In a servo's gear train, this wheel takes torque from an 11-tooth pinion (module 0.4, shifted +0.4, 20°) at 9.45 mm centres, reduces the speed 36:11, and passes 0.98 N m to the pinion that it shares an axis with. That second pinion enters it with a stub 1.8 mm long, of 11 teeth at module 0.5, shifted +0.4 and turned down to 6.0 mm over the tips; its soft end can be deformed. Measured from the stub's end face, the driving teeth span 0 to 2.1 mm, another gear turns beyond 2.1 mm, a fixed bush stands 0.15 mm before the face, and a 6.6 mm shaft passes 11.0 mm from the axis; 5,000 are needed a year, running in grease.

At 0.98 N m and a pitch radius of 7.2 mm, the teeth carry 136 N. Over a 1.8 mm face at module 0.4 that is 189 MPa before the form factor, which roughly triples it, so the wheel is case-hardened steel. It is turned, broached, hobbed and hardened.

Standard gears would sit at 9.40 mm. A shift of −0.28 against the pinion's +0.4 spreads them to 9.45 mm. The wheel is then 15.0 mm across and clears the passing shaft by 0.2 mm.

The hole matches the stub's 11 teeth, so torque goes by form. It centres on their tips and has 0.01 mm of play across each tooth, which keeps squeeze off the pinion's bore. With all 11 teeth sharing, the flanks press with less than 40 MPa.

A recess 6.7 mm wide and 0.25 mm deep takes the staked ends below the face, clear of the bush. A chamfer at the other end opens the hole to only 5.2 mm, so it doesn't lead in the stub's 6.0 mm tips. Opened to 6.2 mm at the same 45°, it would run 0.7 mm down the hole's teeth, which are only 1.55 mm long. So the pinion's designer is asked to chamfer the stub's end 0.1 mm at its tips, before the two are joined; that lies within the recess and costs no flank.

The model, in CadQuery:

```python
"""Third wheel."""

import math
import cadquery as cq


class Gear:
    def __init__(self, module, teeth, shift, backlash=0.01, pressure_angle=20):
        self.module = module
        self.teeth = teeth
        self.shift = shift
        self.backlash = backlash
        self.pressure_angle = pressure_angle

    @property
    def pitch_d(self):
        return self.module * self.teeth

    @property
    def tip_d(self):
        return self.pitch_d + 2 * self.module * (1 + self.shift)

    @property
    def root_d(self):
        return self.pitch_d - 2 * self.module * (1.25 - self.shift)


SHIFT = 0.4
THIRD_WHEEL = Gear(0.4, 36, -0.28)
THIRD_PINION = Gear(0.5, 11, SHIFT)
STAKE_H = 0.25
STAKE_ROOM = 0.35
STUB_LEAD, FLANK_PLAY = 0.2, 0.01  # chamfer on the crests of the hole's teeth, and play between a pinion's teeth and the hole in its wheel, until they are staked
THIRD_FACE = 1.8
THIRD_STUB_D = 6.0


def tooth_outline(gear, tip_d=None, play=0):
    """Involute teeth, the first of them on +X; tip_d turns their tips down."""
    angle = math.radians(gear.pressure_angle)
    base, root, tip = gear.pitch_d / 2 * math.cos(angle), gear.root_d / 2, (tip_d or gear.tip_d) / 2
    thickness = gear.module * (math.pi / 2 + 2 * gear.shift * math.tan(angle)) - (gear.backlash - play)
    pitch = 2 * math.pi / gear.teeth

    def circle(r, turn):
        return r * math.cos(turn), r * math.sin(turn)

    def flank(r, middle, side):
        roll = math.acos(min(base / r, 1))
        turn = middle + side * (thickness / gear.pitch_d + math.tan(angle) - angle - math.tan(roll) + roll)
        return circle(r, turn)

    outline = cq.Workplane("XY").moveTo(*flank(root, 0, -1))
    for middle in (k * pitch for k in range(gear.teeth)):
        outline = (
            outline.lineTo(*flank(base, middle, -1))
            .threePointArc(flank((base + tip) / 2, middle, -1), flank(tip, middle, -1))
            .threePointArc(circle(tip, middle), flank(tip, middle, 1))
            .threePointArc(flank((base + tip) / 2, middle, 1), flank(base, middle, 1))
            .lineTo(*flank(root, middle, 1))
            .threePointArc(circle(root, middle + pitch / 2), flank(root, middle + pitch, -1))
        )
    return outline.close()


def pilot_d(gear):
    """The stock drill that clears a pinion's root."""
    return round(gear.root_d + 0.1, 1)


def stub_teeth(gear, stub_d):
    """Size for size on the stub's ground tips and free on its flanks, so that the rim under the teeth isn't squeezed into the pinion's bore."""
    return tooth_outline(gear, stub_d, FLANK_PLAY)


def stub_hole(gear, stub_d, stub_l):
    """What a wheel loses for its pinion: the recess for the stake on z = 0, the toothed hole, and the chamfer on its teeth's crests at the far end."""
    pilot_r = pilot_d(gear) / 2
    lead_in = cq.Solid.makeCone(
        pilot_r - STUB_LEAD, pilot_r + STUB_LEAD, 2 * STUB_LEAD, pnt=cq.Vector(0, 0, stub_l - 2 * STUB_LEAD)
    )
    return (
        stub_teeth(gear, stub_d)
        .extrude(stub_l)
        .union(cq.Workplane("XY").circle(pilot_r).extrude(stub_l))
        .union(cq.Workplane("XY").circle(stub_d / 2 + STAKE_ROOM).extrude(STAKE_H))
        .union(cq.Workplane(obj=lead_in))
    )


gear = THIRD_WHEEL
face = THIRD_FACE
mate = THIRD_PINION
stub_d = THIRD_STUB_D

result = tooth_outline(gear).extrude(face).cut(stub_hole(mate, stub_d, face))
```
